- Job: join the output of a pitch reducer to the side of a robot's wrist housing.
- Datum: the pitch axis, and the reducer's output face.
- Reducer output: 54 mm outside, eight M4 threads, 10 mm deep, on a 42 mm circle, a 4 mm dowel at radius 21, midway between two threads and standing out 4 mm. The fixed case lies 4 mm behind the output face.
- Wrist housing: a flat face 36 mm ahead of the axis and square to the reducer's face. On a line 5 mm in from the output face it has M5 threads at ±37 mm and 4 mm pin holes, 6 mm deep, at ±20 mm.
- The torch cable passes about 35 mm in from the output face.
- Peak torque 43 N m, either way, ±130°.
- The housing is slid up to this part from the front.
- Quantity: 300 a year.

Peak torque reaches the housing as a couple across its foot: 43 N m / 0.074 m ≈ 580 N on one M5 screw, which is modest. Stiffness in little width matters more, so the ear is milled from 14 mm 7075-T6 plate, with no pattern to pay for.

A 54 mm seat, 2 mm deep, centres it on the reducer and leaves 2 mm of air to the fixed case. The 12 mm behind the seat carries the eight M4 × 20 screws with 8 mm in the thread. The dowel's hole is 0.2 mm larger than the dowel, which only sets the angle.

The round end has a 30 mm radius. It runs into a foot 10 mm thick and 88 mm long, so the M5 heads sit outside the body where a key reaches them. Two 4 mm pins in the foot fix the housing's position, and the screws only clamp.

CAD program (build123d, mm):

```python
"""Wrist ear. z is the pitch axis and rises toward the reducer from the ear's far face, so the reducer's output face lies at z = 12; x points ahead to the housing."""

import math
from typing import NamedTuple
from build123d import *

X, Y, Z = Vector(1, 0, 0), Vector(0, 1, 0), Vector(0, 0, 1)
LEAD = 0.5
PIN_FIT = 0.02
DOWEL_PLAY = 0.2  # round a reducer's dowel, which only clocks the link: the pilot centres it and the screws drive it
PITCH = {3: 0.5, 4: 0.7, 5: 0.8, 6: 1, 8: 1.25, 10: 1.5, 12: 1.75}
CLEAR = {3: 3.4, 4: 4.5, 5: 5.5, 6: 6.6, 8: 9, 10: 11, 12: 13.5}
SEAT = {3: 6.5, 4: 8, 5: 10, 6: 11, 8: 15}
DRILL_POINT = 0.3  # of the diameter, at 118 degrees


class Holes(NamedTuple):
    """Holes from the points at, on a face that looks along out. A tapped one is drilled 3 pitches past its thread."""
    name: str
    at: list
    out: Vector
    d: float
    depth: float
    kind: str = "drilled"  # or tapped, reamed
    seat: tuple = None  # counterbore: diameter, depth
    pitch: float = None

    def drill(self):
        """The drill's diameter and the depth of its shoulder."""
        if self.kind == "tapped":
            pitch = self.pitch or PITCH[self.d]
            return round(self.d - pitch + 0.001, 1), self.depth + 3 * pitch
        return (round(self.d - 0.2, 1), self.depth + 1) if self.kind == "reamed" else (self.d, self.depth)

    def solids(self):
        d, depth = self.drill()
        steps = [(self.seat[0] / 2, 0), (self.seat[0] / 2, -self.seat[1]), (self.d / 2, -self.seat[1])] if self.seat else [(self.d / 2, 0)]
        steps += [(self.d / 2, -self.depth)] + ([(d / 2, -self.depth), (d / 2, -depth)] if d != self.d else [])
        steps = [*steps[1:], (0, -depth - DRILL_POINT * d)] if depth else [steps[1], (0, steps[1][1])]  # no depth: the flat-bottomed seat alone
        tool = turned([(0, 1), (steps[0][0], 1), *steps])
        return [tool.moved(seated(p, self.out)) for p in self.at]


class Bore(NamedTuple):
    """A round seat from the point at. cored: the hole that is there before; a fit is H7 and has a lead-in."""
    name: str
    at: Vector
    out: Vector
    d: float
    depth: float
    cored: float = 0
    fit: bool = False
    over: float = 1  # cleared above the mouth
    lead: bool = True

    def solids(self):
        r = self.d / 2
        mouth = [(r + LEAD, self.over), (r + LEAD, 0), (r, -LEAD)] if self.fit and self.lead else [(r, self.over)]
        return [turned([(0, self.over), *mouth, (r, -self.depth), (0, -self.depth)]).moved(seated(self.at, self.out))]


def cut(*features):
    for feature in features:
        add(feature.solids(), mode=Mode.SUBTRACT)


def through(name, at, out, size, wall, sunk=0):
    """Clearance holes for cap screws through a wall, counterbored if their heads are sunk."""
    return Holes(name, list(at), out, CLEAR[size], wall + 0.5, seat=(SEAT[size], sunk) if sunk else None)


def dowel_hole(unit, place, out):
    """Where a link slides over the dowel of a reducer's output."""
    return Holes("dowel hole", [(place * Pos(unit.pin_r, 0, unit.face)).position], out, unit.pin + DOWEL_PLAY, unit.pin + 1)


def seated(at, out, x=None):
    """The place whose z looks along out from the point at."""
    return Plane(at, x_dir=x or (Y if abs(out.X) > 0.9 else X), z_dir=out).location


def ring(at, out, pcd, count, start=0):
    place = seated(at, out)
    return [(place * Rot(0, 0, start + 360 * k / count) * Pos(pcd / 2, 0)).position for k in range(count)]


def shifted(points, by):
    return [p + by for p in points]


def normals(circles):
    """The direction, in radians, in which each straight of the band faces."""
    return [math.atan2(b[1] - a[1], b[0] - a[0]) - math.acos((a[2] - b[2]) / math.dist(a[:2], b[:2])) for a, b in zip(circles, circles[1:] + circles[:1])]


def outline(circles):
    if len(circles) == 1:
        return Face(Wire.make_circle(circles[0][2], Plane((*circles[0][:2], 0))))
    point = lambda c, t: (c[0] + c[2] * math.cos(t), c[1] + c[2] * math.sin(t))
    ways, edges = normals(circles), []
    for k, c in enumerate(circles):
        turn = (ways[k] - ways[k - 1]) % math.tau - math.tau * (c[2] < 0)
        if c[2]:
            edges.append(Edge.make_three_point_arc(*(point(c, ways[k - 1] + f * turn) for f in (0, 0.5, 1))))
        edges.append(Edge.make_line(point(c, ways[k]), point(circles[(k + 1) % len(circles)], ways[k])))
    return Face(Wire(edges))


def turned(profile):
    """A profile of (radius, z) corners, revolved about z. A third number rounds that corner."""
    face = Face(Wire.make_polygon([(p[0], 0, p[1]) for p in profile]))
    for r, z, radius in (p for p in profile if len(p) == 3):
        face = face.fillet_2d(radius, [face.vertices().sort_by_distance((r, 0, z))[0]])
    return Solid.revolve(face, 360, Axis.Z)


class Reducer(NamedTuple):
    """A reducer with its own output bearing and seal: flange from z = 0 up, rear pilot below it, output face on top, with a dowel on +x."""
    name: str
    od: float
    body: float
    flange: float
    front: float
    rear: float
    pcd: float
    count: int
    screw: int
    output: float
    out_pcd: float
    out_count: int
    out_screw: int
    out_thread: float
    sleeve: float
    pin: float
    pin_r: float
    grams: tuple

    @property
    def face(self):
        return self.flange + self.front + 4

    def holes(self, place, z=0):
        return [(place * Pos(p)).position for p in ring((0, 0, z), Z, self.pcd, self.count, 180 / self.count)]

    def out_holes(self, place, above=0):
        return [(place * Pos(p)).position for p in ring((0, 0, self.face + above), Z, self.out_pcd, self.out_count, 180 / self.out_count)]


PITCH_REDUCER = Reducer("strain wave reducer size 20, flat, 50 to 1, 25 N m, crossed roller bearing for 120 N m of tilt", 88, 68, 6, 22, 2, 79, 8, 4, 54, 42, 8, 4, 10,
                        20, 4, 21, (400, 400, 60))
RING_X = (36, 93)
EAR_R = 28
NEAR_EAR_Y = (-47, -33)
EAR_FOOT = (10, 44)
EAR_SCREW_Z = 37
EAR_PIN_Z = 20
EAR_PIN = (4, 10)


def machine(cuts):
    """Cuts the features of all set-ups from the part that is being built."""
    for features in cuts.values():
        cut(*features)


NEAR_EAR_T = NEAR_EAR_Y[1] - NEAR_EAR_Y[0]
NEAR_EAR = [(RING_X[0] - EAR_FOOT[0] + 2, -EAR_FOOT[1] + 2, 2), (RING_X[0] - 1, -EAR_FOOT[1] + 1, 1), (RING_X[0] - 1, EAR_FOOT[1] - 1, 1),
            (RING_X[0] - EAR_FOOT[0] + 2, EAR_FOOT[1] - 2, 2),
            (RING_X[0] - EAR_FOOT[0] - 4, EAR_R + 4, -4), (0, 0, EAR_R + 2), (RING_X[0] - EAR_FOOT[0] - 4, -EAR_R - 4, -4)]
NEAR_EAR_HOLES = through("reducer screws", ring((0, 0, 0), Z, PITCH_REDUCER.out_pcd, PITCH_REDUCER.out_count, 180 / PITCH_REDUCER.out_count), -Z, PITCH_REDUCER.out_screw,
                         NEAR_EAR_T - 2)
NEAR_EAR_FOOT_HOLES = through("housing screws", [Vector(RING_X[0] - EAR_FOOT[0], v * EAR_SCREW_Z, NEAR_EAR_T / 2) for v in (-1, 1)], -X, 5, EAR_FOOT[0])
NEAR_EAR_CUTS = dict(top=[Bore("reducer seat", (0, 0, NEAR_EAR_T), Z, PITCH_REDUCER.output, 2, fit=True),
                          dowel_hole(PITCH_REDUCER, seated((0, 0, NEAR_EAR_T - 2 + PITCH_REDUCER.face), -Z), Z)], under=[NEAR_EAR_HOLES],
                     foot=[Holes("pins", [Vector(RING_X[0], v * EAR_PIN_Z, NEAR_EAR_T / 2) for v in (-1, 1)], X, EAR_PIN[0] - PIN_FIT, 5, "reamed"),
                           through("housing screws", shifted(NEAR_EAR_FOOT_HOLES.at, X * EAR_FOOT[0]), X, 5, EAR_FOOT[0])])

with BuildPart() as ear:
    extrude(outline(NEAR_EAR), NEAR_EAR_T, dir=Z)
    machine(NEAR_EAR_CUTS)

result = ear.part
```
